Six power connectors pass through the rear wall of a fan-cooled unit with 0.3 mm of play all round. The fans draw warm outside air back in through these gaps and through six lamp holes. Stop that, but let the lamps show.
- Datum: mid-width and underside of the unit; x, z in mm.
- Connectors: 34.8 × 9.8, centred at x −22, 20, 62, 104, 146, 188, z 13.5. Each has a ramp on top, 3.4 wide and 1.4 high, which passes through the wall and ends up 2.9 beyond its outer face.
- Lamp holes: 2.5 across, 21 to the right of each connector, z 9.6.
- Room inside the wall: x −48 to 218, z 2 to 31, and 0.6 deep before a circuit board's edge.
- It goes over the connectors before they enter the wall.
- Flame-retardant, near 54 V, in air up to 55 °C.
- 10,000 a year.

With 0.6 mm of depth to work in, this is a film: 0.4 mm PC V0, die-cut flat and stuck to the inside of the wall.

One strip, 256 × 21 mm, covers all six connectors and all six lamp holes. Each window follows the connector and its ramp with 0.05 mm of play. In place, the ramps stand outside the wall, so the notches that let them through stay open. A connector is about 89 mm round, so the gap at six connectors falls from 6 × (89 × 0.3 + 4 × 1.4) = 194 mm² to 6 × (89 × 0.05 + 3.5 × 1.4) = 56 mm². Of that, 29 mm² is the notches, which still let air in, so the strip alone does not meet the brief. Once it is on the connectors, past their ramps, a polyimide tape, 220 × 5 mm and 0.06 mm thick, must be stuck along its inner face over the six notches, with the lower edge resting on the connectors. Film and tape are then 0.46 mm deep, and 6 × 89 × 0.05 = 27 mm² is left, all of it gaps of 0.05 mm.

The strip runs unbroken across the lamp holes. The white film closes them to air and spreads the light. Between windows 7.1 mm of film remains, enough to handle the strip without tearing it.

The part in FreeCAD (millimetres):

```python
"""Port mask, drawn flat as seen from inside the unit: Y is the height above the underside, and Z = 0 lies on the wall."""

import FreeCAD as App
import Part
from FreeCAD import Vector

BOARD_T = 1.6
BOARD_Z = 7
BOARD_TOP = BOARD_Z + BOARD_T
PORT = (34.8, 16.8, 9.8)
PORT_PITCH = 42
PORT_XS = [-22 + PORT_PITCH * k for k in range(6)]
PORT_RAMP = (3.4, 3.4, 1.4)
PORT_Z = BOARD_TOP + PORT[2] / 2
FILM_T = 0.4
MASK_X, MASK_Z, MASK_PLAY = (-43, 213), (3, 24), 0.05  # the mask hugs the ports, and spreads the lamps' light


def port_window(play):
    """The outline of a port with its ramp, about the port's middle."""
    w, h, ramp = PORT[0] / 2 + play, PORT[2] / 2 + play, PORT_RAMP[0] / 2 + play
    right = [(w, -h), (w, h), (ramp, h), (ramp, h + PORT_RAMP[2])]
    return right + [(-x, z) for x, z in right[::-1]]


mask = Part.makeBox(
    MASK_X[1] - MASK_X[0], MASK_Z[1] - MASK_Z[0], FILM_T, Vector(MASK_X[0], MASK_Z[0], 0)
)
points = [Vector(x, z, 0) for x, z in port_window(MASK_PLAY)]
window = Part.Face(Part.makePolygon(points + points[:1])).extrude(Vector(0, 0, FILM_T))
for x in PORT_XS:
    mask = mask.cut(window.translated(Vector(x, PORT_Z, 0)))

result = mask
Part.show(result)
```
